This is the cylindrical wall of a small autoclave's steam chamber, between a bottom head and a flanged neck.

Heights are from its lower edge; bearings run anticlockwise from the right, seen from above.

- Neck and head: both 374 mm outside diameter, 480 mm apart, to be joined flush outside and steam-tight.
- A 350 mm shelf must pass down through it.
- Nine pipe sockets with 15.7 mm spigots, at bearing/height: 225°/117, 135°/117, 65°/117, 340°/427, 75°/52, 60°/17, 105°/17, 55°/187, 70°/187.
- Valve header with a 19.7 mm spigot: 90°/447.
- Four legs are joined outside at 45°, 135°, 225° and 315°, up to height 82. Three shelf rests are joined inside, and so is the temperature probe's guard, a fin that stands 9 mm into the bore at 69°/117; the shelf must pass it.
- Design pressure 2.3 bar; saturated steam up to 126 °C.
- Wetted by steam and water, descaled monthly.
- 2,000 a year.

Steam, water and monthly descaling call for stainless steel, and neck, head and sockets are joined to this wall steam-tight, so I use 304, which welds well. At 2,000 a year, a flat blank is laser cut with all its holes, rolled and closed with one welded seam. The ports then need no drilling on a curved wall.

The wall is 2 mm thick, which makes the bore 370 mm and leaves the shelf 10 mm all round, but only 185 - 9 - 175 = 1 mm at the probe's guard, so it is lowered a little away from that side. Pressure pulls the wall with 0.23 x 185 / 2 = 21 MPa. At the edge of a round hole this rises about 2.5 times, to 53 MPa, still well below the 150 MPa or so at which 304 yields at 126 °C. It is also thick enough to weld legs and sockets to.

The cylinder is 480 mm long and butts against neck and head, flush outside.

Nine holes of 16 mm and one of 20 mm take the spigots with 0.3 mm of play, so each socket locates itself before welding. The two lowest holes keep 17 - 8 = 9 mm of metal above the lower edge.

CAD program (OpenSCAD, mm):

```openscad
// Shell.

$fn = 96;

BORE = 370;
SHELL_T = 2;
SHELL_R = BORE / 2 + SHELL_T;
FLANGE_Z = 923;
NECK_END = 70;
CHAMBER_DEPTH = 550;
SHELL_L = CHAMBER_DEPTH - NECK_END;
SHELL_Z = FLANGE_Z - CHAMBER_DEPTH;
SPIGOT_D = 16;
// bearing, and height above the floor; the wall's lower edge is at SHELL_Z
PORTS = [
    [225, 490],  // vent
    [135, 490],  // trap
    [-20, 800],  // gauge
    [65, 490],   // probe
    [75, 425],   // high
    [60, 390],   // low
    [105, 390],  // cut-out
    [55, 560],   // pressure
    [70, 560]    // limit
];
HEADER_PORT = [90, 820];
HEADER_SPIGOT = 20;
SHELL_HOLES = concat(
    [for (port = PORTS) [port, SPIGOT_D]],
    [[HEADER_PORT, HEADER_SPIGOT]]
);
eps = 0.1;

// A place on the vessel; z points out and x down.
module radial(bearing, z, r = SHELL_R) {
    translate([0, 0, z])
        rotate([0, 0, bearing])
            translate([r, 0, 0])
                rotate([0, 90, 0])
                    children();
}

module rod(d, z0, z1) {
    translate([0, 0, z0])
        cylinder(d = d, h = z1 - z0);
}

module ring(bore, d, z0, z1) {
    difference() {
        rod(d, z0, z1, $fn = 360);
        rod(bore, z0 - eps, z1 + eps, $fn = 360);
    }
}

difference() {
    ring(BORE, 2 * SHELL_R, 0, SHELL_L);
    for (hole = SHELL_HOLES)
        radial(hole[0][0], hole[0][1] - SHELL_Z)
            rod(hole[1], -5, 1);
}
```
